This is the lower nose of an indoor delivery robot, between the bumper and the lidar's slot. Heights are from the floor, x ahead of the axle line, y from the middle.

Behind it, a steel wall at x 107 has M4 nuts at y ±70 and ±190, height 167. A steel deck lies on that wall and reaches forward over the slot, with its underside at height 186. The floor plate's rounded nose reaches x 254 at heights 42 to 47, and should back the cover in a collision. Side covers leave 459 mm between their front edges at height 40 and 452 at 140, and bulge outward behind them.

The lidar's body is 56 mm square, centred at x 200, from 122 to 147 high. It scans from 150 to 175 and must see 108 degrees to each side. Its cable leaves to the rear.

A contact strip, 12 x 2 mm, is stuck on the front at heights 47 to 59, out to y ±200, with its lead at y -70. The bumper presses there. Spilled drinks must run off forward. We make 3,000 a year.

A curved wall, a floor for the lidar's slot and a rear flange make one moulding in 3 mm PC-ABS, drawn forward. Separate pieces would put seams where drinks run.

The front wall passes 1 to 2 mm ahead of the floor plate's nose, so a knock is soon taken by steel. It is smooth where the strip is stuck, with a 5 mm hole for the lead. The cover is 456 mm wide at its foot and 450 at height 140. Up there it leaves 1 mm to each side cover's front edge; its foot ends further back, at x 166, where the side covers' bulge leaves about 5 mm.

The slot's floor starts at height 142 in front and climbs 2 degrees to the rear. Spills run forward, and even at the back it stays below the lidar's 150 mm. A 4 mm bevel joins it to the front wall.

The opening round the lidar leaves 2 mm at its body, and a lip 3 mm high keeps water on the floor from running in. It is open to the rear for the cable.

The rear flange lies flat on the steel wall, with four 4.5 mm holes. At x 107 it is behind the lidar's widest view.

The part in CadQuery (millimetres):

```python
"""Front cover. Here x runs to the rear, so the brief's x 107 is -107; y runs to the robot's right, and the strip's lead is on the left."""

import math
import cadquery as cq

WALL = 3
CHIN_ROWS = [(0, 256, 24), (62, 260, 20), (141, 266, 2), (170, 268, 0)]  # z, reach ahead of the axle, tuck at the corners
FRONT_SWEEP, FRONT_HALF = 57, 222
FRONT_SIDES = [(40, 228), (140, 225), (178, 223), (240, 219), (285, 216.3), (340, 215.8)]  # z, half width of this cover, between the side covers (the skirts)
CHIN_SCREWS = [(70, 167), (190, 167)]  # y, z at the back of the slot
STRIP_Z = (47, 59)
STRIP_LEAD_Y = -70
SILL_Z, SILL_RISE, SILL_BEVEL = 142, 2, 4  # floor of the lidar slot, its slope in degrees, and the bevel at its edge
PLATE_Z = 42
BULKHEAD_X = 107
DECK_Z = 186
LIDAR_X = -200
LIDAR_SIZE = 56
M4 = 4
CLEAR = {M4: 4.5}
BOTH = (-1, 1)


def tan(degrees):
    return math.tan(math.radians(degrees))


def steps(first, last, count):
    return [first + (last - first) * k / (count - 1) for k in range(count)]


def between(rows, at):
    """The values of a table at any place of its first column, on curves that never overshoot the rows."""
    k = min(max(sum(row[0] <= at for row in rows) - 1, 0), len(rows) - 2)
    rate = lambda i: [(b - a) / (rows[i + 1][0] - rows[i][0]) for a, b in zip(rows[i], rows[i + 1])]
    slope = lambda i: [2 * p * q / (p + q) if p * q > 0 else 0 for p, q in zip(rate(max(i - 1, 0)), rate(min(i, len(rows) - 2)))]
    h = rows[k + 1][0] - rows[k][0]
    t = (at - rows[k][0]) / h
    return [(1 + 2 * t) * (1 - t) ** 2 * a + t * (1 - t) ** 2 * h * p + t * t * (3 - 2 * t) * b + t * t * (t - 1) * h * q
            for a, b, p, q in zip(rows[k], rows[k + 1], slope(k), slope(k + 1))][1:]


def block(x, y, z):
    """A box between two values of x, of y and of z."""
    size = [abs(b - a) for a, b in (x, y, z)]
    return cq.Workplane("XY").box(*size, centered=False).translate((min(x), min(y), min(z)))


def swept(grid, to):
    """All that lies between a free-form face through rows of points and a plane across x."""
    def section(row):
        a, b = (cq.Vector(to, p.y, p.z) for p in (row[0], row[-1]))
        return cq.Wire.assembleEdges([
            cq.Edge.makeSpline(row, parameters=list(range(len(row)))),
            cq.Edge.makeLine(row[-1], b),
            cq.Edge.makeLine(b, a),
            cq.Edge.makeLine(a, row[0]),
        ])
    return cq.Workplane(obj=cq.Solid.makeLoft([section(row) for row in grid]))


def plan(u):
    return 0.3 * u ** 2 + 0.7 * u ** 6


def chin_x(y, z):
    """A leaning wall that tucks in at its corners."""
    (reach, tuck), u = between(CHIN_ROWS, z), y / FRONT_HALF
    return FRONT_SWEEP * plan(u) + tuck * u ** 10 - reach


def under(face, y, z, depth):
    """The x of the face that lies depth behind another, measured square to it."""
    return face(y, z) + depth * math.hypot(1, face(y + 0.5, z) - face(y - 0.5, z), face(y, z + 0.5) - face(y, z - 0.5))


def spread(half, count):
    return [half * math.sin(1.15 * u) / math.sin(1.15) for u in steps(-1, 1, count)]


def chin_body(sink=0.0):
    return swept([[cq.Vector(under(chin_x, y, z, sink), y, z) for y in spread(236, 29)] for z in steps(10, 170, 7)], sink)


def between_skirts(low, high):
    rows = [(low, between(FRONT_SIDES, low)[0]), *(r for r in FRONT_SIDES if low < r[0] < high), (high, between(FRONT_SIDES, high)[0])]
    points = [*((y, z) for z, y in rows), *((-y, z) for z, y in rows[::-1])]
    return cq.Workplane("YZ").polyline(points).close().extrude(300, both=True)


def sill_z(x):
    return SILL_Z + (x + CHIN_ROWS[-1][1]) * tan(SILL_RISE)


def sill(sink=0.0):
    """All below the floor of the lidar slot."""
    points = [(-300, 0), (-10, 0), (-10, sill_z(-10) - sink), (-300, sill_z(-300) - sink)]
    return cq.Workplane("XZ").polyline(points).close().extrude(260, both=True)


def chin_block(sink=0.0):
    """All behind the chin and below the slot's floor, with a bevel between the two."""
    bevel = lambda y, z: chin_x(y, SILL_Z) + 1.3 * (z + SILL_BEVEL - sill_z(chin_x(y, SILL_Z)))
    behind_bevel = swept([[cq.Vector(under(bevel, y, z, sink), y, z) for y in spread(234, 29)] for z in steps(20, 160, 4)], 20)
    return chin_body(sink).intersect(sill(sink)).intersect(behind_bevel)


def lidar_bay(grow=0.0):
    """The opening round the lidar; it is open to the rear."""
    x, half = LIDAR_X - LIDAR_SIZE / 2 - 2 - grow, LIDAR_SIZE / 2 + 2 + grow
    return (
        cq.Workplane("XY", origin=(0, 0, 100))
        .polyline([(x, -half), (-90, -half - 2), (-90, half + 2), (x, half)])
        .close()
        .extrude(100)
        .edges("|Z")
        .edges("<X")
        .fillet(4 + grow)
    )


def make_front_cover():
    back = -BULKHEAD_X
    slot_back = block((back - WALL, back), (-224, 224), (SILL_Z + 4, DECK_Z - 1))  # back of the slot
    lip = lidar_bay(3).intersect(sill(-3)).cut(sill(1)).cut(block((back - 1, 0), (-99, 99), (0, 300)))  # lip round the lidar
    strip_lead = cq.Workplane("YZ", origin=(-270, STRIP_LEAD_Y, sum(STRIP_Z) / 2)).circle(5 / 2).extrude(20)
    screws = (
        cq.Workplane("YZ", origin=(back - WALL, 0, 0))
        .pushPoints([(s * y, z) for y, z in CHIN_SCREWS for s in BOTH])
        .circle(CLEAR[M4] / 2)
        .extrude(WALL)
    )
    return (
        chin_block()
        .intersect(between_skirts(PLATE_Z + 1, 160))
        .cut(block((back, 100), (-260, 260), (0, 200)))
        .cut(chin_block(WALL))
        .union(slot_back)
        .union(lip)
        .cut(lidar_bay())
        .cut(strip_lead)
        .cut(screws)
    )


result = make_front_cover()
```
